Right half of a toy dart launcher's housing. Datum: tilt axis on the joint plane; x toward the muzzle, z up. It tilts 23° in a 6.25 mm bearing, 3 mm deep, in a frame 24 mm out.

Contents:
- ramp wheel about the x axis, 35.9 mm across, x 9 to 28.2, thrust 5 N forward
- its shaft's 4.6 mm journal at x -47
- motor 25 x 20.1 x 15.1 mm, centre z -10.5, shaft end at x -23
- gears behind it to x -45.6, on the x axis and on a 2 mm pin at z 10.5
- striker 4 mm thick, z 7.2 to 18.1, at its front end to 20.2, sliding 12 mm; its 8 mm spring at z 12.5

A ring with a 32.7 mm spigot closes the muzzle at x 47.5. The left half takes 2.6 mm screws at (1, 22.4), (-41, -13.4), (-10, -22.4) and (-49.9, 8), with 4.2 mm dowel rings at the first two. Four leads leave below, two from the motor and two from a switch in the left half, which a cam on the striker works. 60,000 yearly.

Splitting on the middle plane lets every shaft, the motor and the striker be laid in from the side. The half is an ABS moulding with 1.6 mm walls, painted.

The breech is 10.3 mm deep inside, just over half the motor's width. A bulkhead divides motor and striker from the gears. Half-round seats in the walls hold journal, pin and motor boss, and ribs keep the gears in their places. Two rails stand 2.15 mm off the joint plane and guide the striker's flank.

Round the ramp wheel the barrel's bore is 36.8 mm. At x 28.4 it steps in to 32.8 mm; the step takes the wheel's thrust, and the muzzle ring's spigot fits the smaller bore.

A hollow 6 mm trunnion stands on a lug whose shoulder stops 0.2 mm short of the frame. Four bosses, 2 mm thick, have clearance holes for the screws, and two have dowel seats that line up the halves. A notch in the joint edge lets the leads out below. Eight ribs dress the barrel.

The part in CadQuery (millimetres):

```python
"""Launcher right."""

import math
import cadquery as cq

WALL = 2  # screw bosses, and the ramp wheel's disc
CASE_WALL = 1.6  # barrel and breech
DRAFT = 1
RIB_DRAFT = 0.6
CLEAR_D = 2.9
BOSS_D = 5.5
DOWEL_D, DOWEL_H, DOWEL_PLAY = 4.2, 0.8, 0.06  # the rings on the left half's screw bosses that line up the halves
LEAD_IN = 0.4
CASE_CORNER_R = CASE_WALL / 2
ROOT_R = 0.5
MOTOR_FLATS = 15.1
MOTOR_L = 25
MOTOR_BOSS = 6.1
LEAF_KINK = 1.6
FINE = 0.5
PINION_TEETH = 10
PIN_D = 2
END_PLAY = 0.2
GEAR_FIT = 0.1  # on steel pins: with all play taken up, each mesh keeps a contact ratio over 1.1
FINE_TEETH = 32
FINE_CENTRES = FINE * (FINE_TEETH + PINION_TEETH) / 2
DRUM_GEAR_HUB = 4.6, 4  # diameter and length of the journal that runs in the breech's end wall
FRAME_Y = 24
FRAME_T = 1.8
BARREL_X, BARREL_R = (6.5, 47.5), 18
BARREL_COLLARS = [(6.5, 10, 22), (6.5, 30, 20), (27.5, 30, 21)]  # from, to, radius
BARREL_RIBS, BARREL_RIB_R, BARREL_RIB_W, BARREL_SPIKE = (-63, 8, 18), 21.4, 4.2, 3.5  # first angle, count, step
BARREL_SCALLOPS, SCALLOP_X, SCALLOP_W = (-54, -18, 18, 54), 15, (8, 2.6)  # points of the rear collar: angles, tip, width at root and tip
TUBE_X = (26.2, 55)
TRUNNION, LUG_D = 6, 11
BREECH_Y = 10.3  # half width of the inside
BULKHEAD_X, SPRING_SEAT_X, BREECH_END_X = -23, -23.6, -45.8
STRIKER_BAY = [(BULKHEAD_X, -18.3), (6.5, -18.3), (6.5, 18.3), (BULKHEAD_X, 18.3)]
GEAR_BAY = [(BREECH_END_X, -9.2), (-37, -9.2), (-33, -14.6), (BULKHEAD_X - CASE_WALL, -14.6), (BULKHEAD_X - CASE_WALL, 19.5), (BREECH_END_X, 19.5)]
LAUNCHER_SCREWS = [(1, 22.4), (-41, -13.4), (-10, -22.4), (-49.9, 8)]
LAUNCHER_DOWELS, LEAD_NOTCH = LAUNCHER_SCREWS[:2], (3.7, 6.4, 2.4)  # where the halves meet, for all four leads: x from, to, half width
FIRST_GEAR_X = -26.5
GEAR_STEP = 3.2
RAMP_R = (15.6, 17.8)
RAMP_LOW_X = 24.5
STRIKER_TRAVEL = 12
RAMP_ROOM, GUIDE_GAP = 0.6, 2.6  # round the ramps, so that the wheel's wider rim has 0.45 to swell; between bulkhead and striker guides, for the switch's leads
STRIKER_T = 4
STRIKER_Z = (7.2, 18.1)
STRIKER_SHOE = (5.5, 20.2)
STRIKER_SPRING, STRIKER_SPRING_Z = dict(wire=0.55, outer=8, active_coils=10, free_length=32), 12.5  # 2.3 to 4.9 N, 0.043 J stored; a dart takes 0.02 J and flies 2 to 3 m
STRIKER_GUIDE_Z = 17.4


def polar(r, degrees):
    return r * math.cos(math.radians(degrees)), r * math.sin(math.radians(degrees))


def bearing(a, b):
    return math.degrees(math.atan2(b[1] - a[1], b[0] - a[0]))


def slope(degrees):
    return math.tan(math.radians(degrees))


def grown(outline, by):
    """A polygon with each side moved outward, corners mitred."""
    sense = math.copysign(1, sum(a[0] * b[1] - b[0] * a[1] for a, b in zip(outline, [*outline[1:], outline[0]])))
    out = []
    for a, b, c in zip([outline[-1], *outline], outline, [*outline[1:], outline[0]]):
        n, m = polar(1, bearing(a, b) - 90 * sense), polar(1, bearing(b, c) - 90 * sense)
        k = by / (1 + n[0] * m[0] + n[1] * m[1])
        out.append((b[0] + k * (n[0] + m[0]), b[1] + k * (n[1] + m[1])))
    return out


def group(parts):
    """Several solids on one workplane, to be joined or cut in one go."""
    return cq.Workplane("XY").newObject([solid for part in parts for solid in part.solids().vals()])


def prism(outline, z0, z1, draft=0.0):
    """A polygon in side view at z0, drawn in by the draft on its way to z1."""
    if not draft:
        return cq.Workplane(SIDE).workplane(offset=z0).polyline(outline).close().extrude(z1 - z0)
    ends = [(outline, z0), (grown(outline, -abs(z1 - z0) * slope(draft)), z1)]
    wires = [cq.Wire.makePolygon([SIDE.toWorldCoords((x, y, z)) for x, y in points], close=True) for points, z in ends]
    return cq.Workplane(obj=cq.Solid.makeLoft(wires, True))


def round_ended(outline, mouth, floor, draft, radius):
    """The room in a case: a prism with all its edges rounded but those of its mouth."""
    room = prism(outline, mouth, floor, draft)
    return room.edges().filter(lambda e: abs(e.Center().y + mouth) > 1e-4).fillet(radius)


def rooted(standing, floor, radius=ROOT_R):
    """Ribs or bosses with a fillet round their roots, on a skin that sinks into the floor."""
    box, margin = standing.val().BoundingBox(), radius + 0.1
    skin = slab(box.xmin - margin, box.xmax + margin, box.zmin - margin, box.zmax + margin, floor, floor - 0.5)
    roots = cq.selectors.BoxSelector((box.xmin, -floor - 0.01, box.zmin), (box.xmax, -floor + 0.01, box.zmax))
    return standing.union(skin).edges(roots).fillet(radius)


def slab(x0, x1, y0, y1, z0, z1, draft=0.0):
    return prism([(x0, y0), (x1, y0), (x1, y1), (x0, y1)], z0, z1, draft)


def peg(on, at, d, z0, z1, draft=0.0):
    """A boss, pin or hole of diameter d at z0, drawn in by the draft on its way to z1."""
    height = abs(z1 - z0)
    foot = cq.Plane(on.toWorldCoords((*at, z0)), on.xDir, on.zDir * math.copysign(1, z1 - z0))
    if draft:
        solid = cq.Solid.makeCone(d / 2, d / 2 - height * slope(draft), height)
    else:
        solid = cq.Solid.makeCylinder(d / 2, height)
    return cq.Workplane(obj=solid.moved(cq.Location(foot)))


def pointed(on, at, d, z0, z1):
    """A journal or pin with a chamfered end at z1."""
    neck = z1 - math.copysign(0.75 * LEAD_IN, z1 - z0)
    return peg(on, at, d, z0, neck).union(peg(on, at, d, neck, z1, 45))


def dowel_seat(at):
    return peg(SIDE, at, DOWEL_D + DOWEL_PLAY, 0, DOWEL_H)


SIDE = cq.Plane.named("XZ")  # sketches in side view; its height runs along -y
FRONT = cq.Plane.named("YZ")  # sketches in front view; its height runs along +x

FRAME_OUT = FRAME_Y + FRAME_T
DRUM_SWITCH_AT = -13.5, STRIKER_SPRING["outer"] / 2 + LEAF_KINK + 0.45, STRIKER_SPRING_Z
LAY_PIN_X = BREECH_END_X - 1.4


def breech_bearing():
    return peg(FRONT, (0, 0), DRUM_GEAR_HUB[0] + GEAR_FIT, BREECH_END_X - CASE_WALL - 1, BREECH_END_X + 0.5)


def lead_notch():
    x0, x1, half_w = LEAD_NOTCH
    return slab(x0, x1, STRIKER_BAY[0][1] - CASE_WALL - 0.5, STRIKER_BAY[0][1] + 0.5, half_w, -half_w)


def barrel(x0, x1, r):
    return peg(FRONT, (0, 0), 2 * r, x0, x1).intersect(slab(x0, x1, -30, 30, 0, -30, RIB_DRAFT))


def wall(x0, x1, z0, z1, y=0):
    return slab(x0, x1, z0, z1, -y, -BREECH_Y - 0.5, -RIB_DRAFT)


def launcher_half():
    """What both halves share, drawn as the left one."""
    (back, front), bore = BARREL_X, RAMP_R[1] + RAMP_ROOM
    first, count, step = BARREL_RIBS
    strips = [(BARREL_RIB_R * math.sin(math.radians(a)), math.cos(math.radians(a))) for a in range(first, first + count * step, step)]
    flank = -BREECH_Y  # the inside of the breech
    lay_front = FIRST_GEAR_X - GEAR_STEP + END_PLAY
    gear_wall, guide, guides_from = BULKHEAD_X - CASE_WALL + 0.5, STRIKER_T / 2 + 0.15, BULKHEAD_X + GUIDE_GAP
    (shoe_l, shoe_top), (root, tip) = STRIKER_SHOE, SCALLOP_W

    half = barrel(back, front, BARREL_R).union(group([barrel(*collar) for collar in BARREL_COLLARS]))
    half = half.union(group([
        slab(9, 28, z - BARREL_RIB_W * c / 2 - 0.4, z + BARREL_RIB_W * c / 2 + 0.4, 0, -23, 1.5)
        .intersect(peg(FRONT, (0, 0), 2 * BARREL_RIB_R, 9, 28))
        for z, c in strips
    ]))
    half = half.union(group([
        prism([(29, z * 0.9 - 1.6 * c), (30.5 + BARREL_SPIKE, z * 0.9 - 0.7), (30.5 + BARREL_SPIKE, z * 0.9 + 0.7), (29, z * 0.9 + 1.6 * c)], 0, -23, DRAFT)
        .intersect(peg(FRONT, (0, 0), 41.6, 29, 35, 20))
        for z, c in strips
    ]))
    for z, c in (polar(1, 90 - a) for a in BARREL_SCALLOPS):
        r = BARREL_COLLARS[0][2]
        half = half.union(
            prism([(9, r * z - root * c / 2), (SCALLOP_X, r * z - tip * c / 2), (SCALLOP_X, r * z + tip * c / 2), (9, r * z + root * c / 2)], 0, -23, DRAFT)
            .intersect(peg(FRONT, (0, 0), 2 * r, 8, 16))
        )
    half = half.union(slab(back - 1.8, RAMP_LOW_X + 3.5, BARREL_R, shoe_top + CASE_WALL, 0, -guide - CASE_WALL, DRAFT))  # the rib over the striker's shoe
    half = half.union(group([prism(grown(room, CASE_WALL), 0, -BREECH_Y - CASE_WALL, DRAFT) for room in (STRIKER_BAY, GEAR_BAY)]))
    half = half.union(group([
        peg(SIDE, (0, 0), LUG_D + 0.5, -BREECH_Y, END_PLAY - FRAME_Y, DRAFT),
        slab(0, 8, -4, 4, -BREECH_Y, -21.4, DRAFT),
        pointed(SIDE, (0, 0), TRUNNION, -BREECH_Y, -FRAME_OUT - 1.5),
    ]))
    half = half.cut(
        peg(SIDE, (0, 0), LUG_D - 3.4, -BREECH_Y, 2.2 - FRAME_Y, DRAFT)
        .union(peg(SIDE, (0, 0), TRUNNION - 3, -BREECH_Y, -FRAME_OUT, DRAFT))
    )
    half = half.cut(group([
        barrel(back + CASE_WALL, TUBE_X[0] + WALL + END_PLAY, bore),
        barrel(back + CASE_WALL, front + 1, BARREL_R - CASE_WALL),
    ]))  # the step takes the ramp wheel's thrust
    half = half.cut(group([round_ended(room, 0, -BREECH_Y, RIB_DRAFT, CASE_CORNER_R) for room in (STRIKER_BAY, GEAR_BAY)]))

    # striker guides, motor ribs and gear spacers
    half = half.union(group([
        rooted(rail, flank)
        for rail in (
            wall(guides_from, 7, 5.5, STRIKER_Z[0] - 0.2),
            wall(guides_from, 7, 6, STRIKER_Z[0] + 0.8, guide),
            wall(BULKHEAD_X - 0.5, 7, STRIKER_GUIDE_Z, STRIKER_Z[1] + 0.5, guide),
        )
    ]))
    half = half.union(group([
        rooted(wall(BULKHEAD_X - 0.5, -5, MOTOR_FLATS / 2 - FINE_CENTRES + 0.15, -1.4, 2), flank),
        wall(BULKHEAD_X + MOTOR_L + 0.2, BULKHEAD_X + MOTOR_L + 1.6, -19, -FINE_CENTRES - 3.6),
    ]))
    half = half.union(group([
        wall(lay_front, gear_wall, FINE_CENTRES - 1.7, FINE_CENTRES + 1.9),
        wall(FIRST_GEAR_X + END_PLAY, gear_wall, -1.9, 1.9),
        slab(LAY_PIN_X - 1.2, BREECH_END_X - 0.5, FINE_CENTRES - 2.2, FINE_CENTRES + 2.2, 0, -2, DRAFT),
    ]))
    half = half.cut(group([
        peg(FRONT, (0, 0), PIN_D + GEAR_FIT, BREECH_END_X, 10),
        breech_bearing(),
        peg(FRONT, (0, FINE_CENTRES), PIN_D + 0.04, LAY_PIN_X - 0.1, LAY_PIN_X + 20.1),
        peg(FRONT, (0, -FINE_CENTRES), MOTOR_BOSS + 0.1, BULKHEAD_X - 2, BULKHEAD_X + 1),
    ]))
    half = half.cut(peg(FRONT, (0, STRIKER_SPRING_Z), STRIKER_SPRING["outer"] + 0.3, SPRING_SEAT_X, BULKHEAD_X + 1))  # the spring's seat

    # ways for the striker, its shoe and its switch cam, and for the leads
    half = half.cut(group([
        slab(5, 10, STRIKER_Z[0] - 0.2, STRIKER_Z[1] + 0.2, 0, -guide),
        slab(RAMP_LOW_X - shoe_l - STRIKER_TRAVEL - 0.4, RAMP_LOW_X + 0.8, STRIKER_Z[1] - 1, shoe_top + 0.2, 0, -guide),
    ]))
    return half.cut(group([
        slab(5, 10, STRIKER_SPRING_Z - 1.5, STRIKER_SPRING_Z + 1.5, 0, -DRUM_SWITCH_AT[1]),
        lead_notch(),
    ]))


def make_launcher_right():
    half = launcher_half().mirror("XZ")
    half = half.union(group([peg(SIDE, at, BOSS_D + 1, 0, WALL, DRAFT) for at in LAUNCHER_SCREWS]))
    return half.cut(group([
        *[peg(SIDE, at, CLEAR_D, 0, WALL) for at in LAUNCHER_SCREWS],
        *[dowel_seat(at) for at in LAUNCHER_DOWELS],
    ]))


result = make_launcher_right()
```
